Inside a nodding plush head sits a hard, hollow core in two halves; this is the left one. It carries the face, a speaker and the neck joint. Datum: the nod axis and the dog's middle plane; (y aft, z up), x to the left, in mm.

- Neck post: 8 to each side of the middle, hollow, with a 4.6 hole on the nod axis through its 1.5 wall, from x 6.5 to 8.
- Nodding rod: 2.4 thick, on the middle plane, 5.2 eye at (−19, −10).
- Right half: meets this one at the middle plane. Its 5 mm bosses at (−19, −10) and (0, 31) reach x 2.7 and 1.1 and take the thread of 2.3 × 8 tapping screws; the heads sit in this half.
- Speaker: 28 across, magnet 18, facing forward, back of its frame at y −37.5, z 9.
- Muzzle: seated at (−47, −10), facing forward and 14° down. The face needs support there.
- Skin: 87 wide and 84 long inside, top at z 51. A cloth liner closes the neck opening, which is square to an axis leaning 38° forward, and must be fixed to the core.
- Loads: 30 N sideways at z 42; 50 N down, 80 ahead of the axis.
- 100,000 a year.

The head must be light, because it hangs out in front, and stiff against a child's hand. A hollow ball is both. I mould it in ABS, 35 mm in radius with a 1.3 mm wall, and leave the space up to the skin for soft filling.

A 4.4 mm trunnion enters the neck post by 2.5 mm. Sideways force on the head bends it at its root, so it grows from a 7.4 mm column, and four gussets spread the moment over the shell. The rod's pin has the same gussets. Its column stops 0.3 mm short of the rod and has a socket for the boss that comes through the eye.

A snout of 22 mm diameter stands 8 mm out into the muzzle and holds up the face. The ball is cut off square to the neck and ends in a flange 61 mm across, wide enough to glue the liner to. It is 1.6 mm thick at the joint, and the draft thins it to 1 mm at the flank. An inner wall with an 18.3 mm hole backs the speaker's frame, and three slots in front let the sound out.

The model, in CadQuery:

```python
"""Head core left. Half of the hollow skull, with a snout that carries the face, a flange for the liner, a trunnion for the neck post
and the speaker's seat behind a grille.
It is drawn lying down: its x, y and z are the brief's y, z and x. The nod axis is at x -42, y 115, and the middle plane at z 0.
HEAD_CENTRE and the planes NECK, MUZZLE_SEAT and HEAD_RIM keep the brief's directions, from the same origin as the part."""

import math
import cadquery as cq

NECK_TILT = 38
NECK = cq.Plane((0, -35, 99), (1, 0, 0), (0, -math.sin(math.radians(NECK_TILT)), math.cos(math.radians(NECK_TILT))))
HEAD_CENTRE = cq.Vector(0, -52, 124)
MUZZLE_SEAT = cq.Plane((0, -89, 105), (1, 0, 0), (0, -math.cos(math.radians(14)), -math.sin(math.radians(14))))
DRAFT = 1
RIB = 1.2
CLEAR, WELL, BOSS, COLUMN = 2.5, 5, 5, 7.4  # for 2.3 tapping screws: hole, the well for the head, posts
SEAT = 3  # a screw's head sits this far from the joint
SPIGOT = 1.2  # the boss enters the column opposite by this much
GAP = 0.3  # between links
NECK_HALF = 8
TRUNNION_D = 4.4
ROD_T = 2.4
HEAD_PIVOT, HEAD_PIN, HEAD_SCREW = (-42, 115), (-61, 105), (-42, 146)
CORE_R, CORE_WALL, CORE_DEPTH, CORE_FLANGE = 35, 1.3, 22, (61, 1.6)  # flange: across, thick
SNOUT_D, SNOUT_REACH = 22, 8  # into the muzzle
HEAD_RIM = cq.Plane(HEAD_CENTRE - NECK.zDir * CORE_DEPTH, NECK.xDir, NECK.zDir)
SPEAKER_Y = -79.5


def snout(depth):
    """What lies that deep under the outer face of the skull's snout, on the muzzle's seat."""
    return peg((0, 0), SNOUT_D - 2 * depth, -16, SNOUT_REACH - depth, 2).edges(">Z").fillet(5 - depth)


ON_SIDE = cq.Plane.named("YZ").location


def placed(part, location):
    return cq.Workplane(obj=part.val().moved(location))


def peg(at, d, start, end, draft=0):
    """A round post or hole along z, d across at start and narrowing by the draft toward end."""
    base, way, length = cq.Vector(*at, start), cq.Vector(0, 0, 1 if end > start else -1), abs(end - start)
    if not draft:
        return cq.Workplane(obj=cq.Solid.makeCylinder(d / 2, length, base, way))
    return cq.Workplane(obj=cq.Solid.makeCone(d / 2, d / 2 - length * math.tan(math.radians(draft)), length, base, way))


def drawn(x0, y0, x1, y1, start, end, draft=DRAFT):
    """The oblong drawn along z, full size at start and narrowing by the draft toward end."""
    dx, dy, length = x1 - x0, y1 - y0, end - start
    inset = length * math.tan(math.radians(draft))
    return (
        cq.Workplane("XZ")
        .wedge(dx, length, dy, inset, inset, dx - inset, dy - inset, centered=False)
        .translate((x0, y1, start))
    )


def lead_in(d, mouth, way, at=(0, 0), size=0.3):
    """A chamfer at the mouth of a bore of d that runs the given way along z."""
    return peg(at, d + 2 * size, mouth, mouth + way * 2 * size, 45)


def screw_column(at, wall, clear=0, spigot=SPIGOT, room=0.25):
    """Where two halves are screwed together: the left one takes the head, the right one the thread.
    Gives what is added, what is cut from inside, and the well that is cut from outside.
    The columns seat on each other; where they stand clear for a link between them, the boss seats in its socket."""
    seat = clear + spigot + SEAT - SPIGOT
    holes = [peg(at, BOSS + room, 0, clear + spigot, 0.5), lead_in(BOSS + room, clear, 1, at, 0.4), peg(at, CLEAR, 0, seat)]
    return [peg(at, COLUMN, clear, wall, -0.5)], holes, peg(at, WELL, seat, wall + 8, -0.5)


def core_ball(radius):
    plane = cq.Plane((HEAD_CENTRE.y, HEAD_CENTRE.z, 0), (0, 0, -1), (NECK.zDir.y, NECK.zDir.z, 0))
    return cq.Workplane(plane).sphere(radius)


def skull(depth):
    """What lies that deep under the outer face of ball and snout."""
    return core_ball(CORE_R - depth).union(placed(snout(depth), ON_SIDE.inverse * MUZZLE_SEAT.location))


def gussets(at):
    """Four ribs that spread a column's moment over the skull; 30 N sideways on the head gives 25 MPa at a trunnion's root."""
    cross = drawn(-16, -0.5, 16, 0.5, NECK_HALF + 1, CORE_R, -0.5).union(drawn(-0.5, -16, 0.5, 16, NECK_HALF + 1, CORE_R, -0.5))
    cross = cross.rotate((0, 0, 0), (0, 0, 1), NECK_TILT + 45).translate((*at, 0))
    return cross.intersect(peg(at, COLUMN - 1, NECK_HALF + 1, CORE_R, -25))


def core_columns():
    trunnion = [peg(HEAD_PIVOT, COLUMN, NECK_HALF + GAP, CORE_R, -0.5), peg(HEAD_PIVOT, TRUNNION_D, NECK_HALF + GAP, NECK_HALF - 2.5, 0.5)]
    well = peg(HEAD_PIVOT, WELL, NECK_HALF + 2, CORE_R + 8, -0.5).union(peg(HEAD_PIVOT, 2, NECK_HALF + 2, NECK_HALF - 1.2, DRAFT))
    return [(trunnion, [], well), screw_column(HEAD_PIN, CORE_R, ROD_T / 2 + GAP), screw_column(HEAD_SCREW, CORE_R)]


def core_grille():
    return [drawn(SPEAKER_Y - 12, HEAD_CENTRE.z + up - 1, SPEAKER_Y - 4, HEAD_CENTRE.z + up + 1, 0, 7, 3) for up in (-1.5, 2.5, 6.5)]


z, (across, thick), within = HEAD_CENTRE.z, CORE_FLANGE, skull(CORE_WALL / 2)
rim = cq.Location((HEAD_RIM.origin.y, HEAD_RIM.origin.z, 0), (0, 0, 1), NECK_TILT)

flange = placed(drawn(-CORE_R, -1, CORE_R, thick, 0, CORE_R, 0.6), rim).intersect(
    placed(peg((0, 0), across, -2, 3), ON_SIDE.inverse * HEAD_RIM.location)
)
core = skull(0).union(flange).cut(skull(CORE_WALL))
core = core.intersect(cq.Workplane(origin=(HEAD_CENTRE.y, z, 0)).box(200, 200, 60, centered=(True, True, False)))

core = core.union(drawn(SPEAKER_Y + 0.1, z - 32, SPEAKER_Y + 0.1 + RIB, z + 25, 0, 25, -0.5).intersect(within))
core = core.cut(cq.Workplane("YZ", origin=(SPEAKER_Y - 1, z, 0)).circle(18.3 / 2).extrude(4))
for slot in core_grille():
    core = core.cut(slot)

for at in (HEAD_PIVOT, HEAD_PIN):
    core = core.union(gussets(at).intersect(within))
for posts, holes, well in core_columns():
    for post in posts:
        core = core.union(post.intersect(within))
    for hole in [*holes, well]:
        core = core.cut(hole)

core = core.cut(placed(drawn(-50, -30, 50, 0, 0, CORE_R + 1, -0.6), rim))

result = core
```
